We need the bottom cross member of a small lift mast. It joins the feet of two upright channels and carries the hydraulic ram that raises the load.

- The channels are 100 mm deep, front to back, and their flange tips stand 570 mm apart.
- The ram stands midway between them, its axis 46 mm behind the channels' front faces. Its foot is 60 mm across, with a spigot 20 mm in diameter and 8 mm long.
- The ram pushes down with up to 34.4 kN, at the relief valve's setting.
- When lowered, the carriage comes to rest on the top face, on two 25 mm plates whose inner faces lie 255 mm each side of the middle.
- Stay within the channels' depth, and no more than 70 mm above their feet.

The machine works on gritty site floors. 100 a year.

The ram's push at mid-span decides this part. Taken as freely supported, the moment is 34.4 kN × 570 mm / 4 = 4.9 kN·m.

I use rectangular tube in S355, 100 × 60 mm with 8 mm walls, sawn to 570 mm to fit between the flange tips. It is as deep as the channels, so it can be welded to both flanges of each. At the weakest section, through the spigot hole, the stress is about 155 MPa, less than half the yield strength.

The closed section gives the ram and the carriage plates a flat top to stand on. The only machining is a 20.5 mm hole through the top wall, 4 mm forward of the tube's middle, which puts the ram's axis 46 mm from the front. The 8 mm wall takes the full length of the spigot, and the bottom wall stays whole.

The model, in CadQuery:

```python
"""Sill. The origin is the middle of the tube, 50 mm behind the channels' front faces and 30 mm above their feet; the front is toward -Y."""

import cadquery as cq

MAST_X = 335
MAST_FLANGE = 50
MAST_DEPTH = 100
MAST_INSIDE = MAST_X - MAST_FLANGE
SILL_H, SILL_WALL, SILL_CORNER, RAM_SPIGOT = 60, 8, 10, 20
RAM_Y = 46


def rounded_bar(length, w, h, corner):
    return cq.Workplane("XY").box(length, w, h).edges("|X").fillet(corner)


sill = rounded_bar(2 * MAST_INSIDE, MAST_DEPTH, SILL_H, SILL_CORNER).cut(
    rounded_bar(
        2 * MAST_INSIDE,
        MAST_DEPTH - 2 * SILL_WALL,
        SILL_H - 2 * SILL_WALL,
        SILL_CORNER - SILL_WALL,
    )
)
sill = sill.cut(
    cq.Workplane("XY")
    .center(0, RAM_Y - MAST_DEPTH / 2)
    .circle((RAM_SPIGOT + 0.5) / 2)
    .extrude(SILL_H)
)  # for the ram's spigot

result = sill
```
